- Carries two sets of tine blades on one side of a garden tiller and turns them with the drive shaft.
- Datum: the end nearest the gearbox, z = 0, on the shaft's axis.
- The shaft is 15.85 mm across, enters from z = 0 and ends at z = 47. It has a 6.4 mm cross hole at z = 31.
- Blade sets lie flat against z = 0 and z = 90. Each is two steel strips, 5 mm thick together, with a 16.2 mm centre hole, and stays on for good.
- Load: 25 Nm when a stone stops a tine, which is also a 243 N push at the tip of either set.
- Wet soil and stones; the sleeve must come off for cleaning.
- Two per machine, 100,000 a year.

I need a stiff tube that welds well and gives a bolt flat seats. Square S235 tube, 20 × 20 × 2.5 mm, does both as a stock section: it is only sawn to 90 mm, drilled, welded and reamed. A round tube would need flats milled for the bolt head and nut.

Its 15 mm inside is reamed to 16 mm after welding, which takes out the welding distortion and leaves four true seats along the shaft. At the middle of each flat 2 mm of wall remains.

One 6.4 mm hole through both walls at z = 31 takes an M6 bolt, which turns the sleeve and keeps it on. At 25 Nm each wall bears about 1,390 N on 6 × 2 mm, or 116 MPa, which S235 stands.

The part in OpenSCAD (millimetres):

```openscad
// Sleeve.

$fn = 96;

SHAFT_D = 16;
SLEEVE = 20;
SLEEVE_WALL = 2.5;
SLEEVE_FROM = 58;
SLEEVE_L = 90;
CROSS_BOLT = 89;
CROSS_HOLE = 6.4;

eps = 0.01;

module rounded_square(size, r) {
    offset(r = r)
        square(size - 2 * r, center = true);
}

module bore() {
    translate([0, 0, -eps])
        linear_extrude(SLEEVE_L + 2 * eps)
            rounded_square(SLEEVE - 2 * SLEEVE_WALL, 3 - SLEEVE_WALL);
}

module shaft() {
    translate([0, 0, -eps])
        cylinder(d = SHAFT_D, h = SLEEVE_L + 2 * eps);
}

module cross_hole() {
    translate([0, 0, CROSS_BOLT - SLEEVE_FROM])
        rotate([0, 90, 0])
            cylinder(d = CROSS_HOLE, h = SLEEVE + 2 * eps, center = true);
}

module sleeve() {
    difference() {
        linear_extrude(SLEEVE_L)
            rounded_square(SLEEVE, 3);
        bore();
        shaft();  // reamed after welding: four true seats for the shaft
        cross_hole();
    }
}

sleeve();
```
